Six hundred supports a year are needed to hold the sheet covers above a track's guide rails, one wherever two covers meet. Each is fixed to the outer sides of the two steel rail seats that meet there too, by one M6 thread in each, 44 mm apart and 165 mm above the track's datum. The covers' undersides lie at 261.1 mm, and each pair is held by four M5 screws, 13.2 and 37.2 mm inboard of the seat's side and 22 mm either side of the joint. A moving table passes below, its top at 235 mm and its edge 4.2 mm inboard of the seat's side. The stop plates that travel with it reach up to 246 mm and come within 3.45 mm of that side; the covers' outer walls hang 4.9 mm outboard of it, down to 173 mm. Someone may lean on a cover's inner edge, 62 mm inboard, with 300 N.

The table sweeps everything inboard of the seat, so the support must rise outside it and reach back over the top. That is an angle, laser cut and folded from 4.76 mm S235, 70 mm wide.

The upright lies flat against both seats and takes up the 4.9 mm before the cover's wall. The table keeps its 4.2 mm of side room and the stop plates their 3.45 mm; the top flange clears the table by 21 mm and the stop plates by 10 mm. A hand leaning with 300 N bends the upright with 19 N m, which is about 73 MPa.

The flange is thick enough to tap M5 directly, so the covers need no nuts where nobody can reach. The foot screws sit 10 mm above the lower edge. Their heads end at about 170 mm, just below the covers' walls, so a cover can come off or go on with the post in place.

The part in FreeCAD (millimetres):

```python
"""Cover post. x runs outboard from the seats' side, y along the track from the covers' joint, z up from the post's lower edge, 155 above the track's datum."""

import math
import FreeCAD as App
import Part
from FreeCAD import Vector

CLEAR = {4: 4.5, 5: 5.5, 6: 6.6, 8: 9, 10: 11, 12: 14, 16: 17.5}  # clearance holes
THIN = 1.9
THICK = 4.76
SEAT_W = 76.2
SEAT_IN = 323
SEAT_OUT = SEAT_IN + SEAT_W
COVER_Z = 263
COVER_SCREW_X = (362, 386)
COVER_SCREW_Y = 22
POST_W = 70
POST_IN = 348
POST_FOOT = 155
POST_SCREW_Z = 165

POST_H = COVER_Z - THIN - POST_FOOT
POST_TAPS = [(x - SEAT_OUT, y) for x in COVER_SCREW_X for y in (-COVER_SCREW_Y, COVER_SCREW_Y)]

# The section of the folded sheet, with both bend radii about one centre
y0 = -POST_W / 2
end_x = POST_IN - SEAT_OUT
bend_x = -THICK
bend_z = POST_H - 2 * THICK
c45 = math.sqrt(0.5)

p1 = Vector(THICK, y0, 0)
p2 = Vector(THICK, y0, bend_z)
outer_mid = Vector(bend_x + 2 * THICK * c45, y0, bend_z + 2 * THICK * c45)
p3 = Vector(bend_x, y0, POST_H)
p4 = Vector(end_x, y0, POST_H)
p5 = Vector(end_x, y0, POST_H - THICK)
p6 = Vector(bend_x, y0, POST_H - THICK)
inner_mid = Vector(bend_x + THICK * c45, y0, bend_z + THICK * c45)
p7 = Vector(0, y0, bend_z)
p8 = Vector(0, y0, 0)

section = Part.Wire([
    Part.LineSegment(p1, p2).toShape(),
    Part.Arc(p2, outer_mid, p3).toShape(),
    Part.LineSegment(p3, p4).toShape(),
    Part.LineSegment(p4, p5).toShape(),
    Part.LineSegment(p5, p6).toShape(),
    Part.Arc(p6, inner_mid, p7).toShape(),
    Part.LineSegment(p7, p8).toShape(),
    Part.LineSegment(p8, p1).toShape(),
])
post = Part.Face(section).extrude(Vector(0, POST_W, 0))

holes = [
    Part.makeCylinder(5 / 2, 3 * THICK, Vector(x, y, POST_H - 2 * THICK))
    for x, y in POST_TAPS
]
holes += [
    Part.makeCylinder(CLEAR[6] / 2, 3 * THICK, Vector(-THICK, y, POST_SCREW_Z - POST_FOOT), Vector(1, 0, 0))
    for y in (-COVER_SCREW_Y, COVER_SCREW_Y)
]
post = post.cut(holes)

result = post
Part.show(result)
```
